- Holds two 3 mm aluminium plates 18 mm apart at the front wheel of a robot's track, round an M5 axle bolt that clamps the stack.
- The bolt passes through a 5.5 mm wide slot in each plate. With the bolt loose, spacer and axle slide 20 mm along it to set the track's tension.
- A 6 mm jack screw pushes on the spacer's side, midway between the plates, and holds it there.
- Load from the track: up to 850 N against the screw.
- Room between the plates: with the axle fully back, the block that holds the jack screw is 9 mm behind the axle's centre, and a 3 mm thin nut, 1 mm behind the screw's tip, must fit in between. Nothing else comes within 20 mm.
- Mud and water; it has to slide again after months outdoors.
- 300 a year.

The spacer does two things: it stands on slotted plates, and it takes the jack screw on its side. The slot decides the diameter. At 10 mm, with 0.3 mm chamfers, each end keeps about 2 mm of land on either side of the 5.5 mm slot. An 8 mm tube would keep less than 1 mm and dig into the aluminium when clamped.

The jack screw pushes in the middle of the 18 mm length: 850 × 18 / 4 = 3.8 N m. A tube of 10 mm with a 5.2 mm bore sees 42 MPa, even without the bolt's help.

It is turned from 303 stainless, so rust won't lock it to the bolt or the plates. It is a plain round tube, so the screw can meet it at any angle and it needs no alignment at assembly.

CAD program (build123d, mm):

```python
"""Idler spacer."""

import math
from build123d import *

EDGE = 0.3  # lead-in on small turned pieces
IDLER_SPACER_D = 10
AXLE_BORE = 5.2
PLATE_GAP = 18


def outline(corners):
    """A face through corners (x, y) or (x, y, radius)."""
    points = [Vector(c[0], c[1]) for c in corners]
    ends = []
    for k, corner in enumerate(corners):
        come, go = (points[k] - points[k - 1]).normalized(), (points[(k + 1) % len(points)] - points[k]).normalized()
        reach = sum(corner[2:]) * math.tan(math.radians(come.get_angle(go)) / 2)
        ends.append((points[k] - come * reach, points[k] + go * reach, come))
    with BuildSketch() as sketch:
        with BuildLine():
            for k, (start, end, come) in enumerate(ends):
                straight = (start - ends[k - 1][1]).dot(come)
                assert straight > -1e-6, f"no room for the radius at {corners[k]}"
                if straight > 1e-6:
                    Line(ends[k - 1][1], start)
                if (end - start).length > 1e-6:
                    TangentArc(start, end, tangent=come)
        make_face()
    face = sketch.face()
    return face if face.normal_at().Z > 0 else -face


def turned(section):
    """The section (radius, z) of a turned piece, laid in XZ."""
    return Plane.XZ * outline(section)


def tube_section(d, bore, length, edge=EDGE):
    r = d / 2
    return [(bore / 2, 0), (r - edge, 0), (r, edge), (r, length - edge), (r - edge, length), (bore / 2, length)]


d = IDLER_SPACER_D
bore = AXLE_BORE
length = PLATE_GAP
edge = EDGE

with BuildPart() as part:
    revolve(turned(tube_section(d, bore, length, edge)), Axis.Z)

result = part.part
```
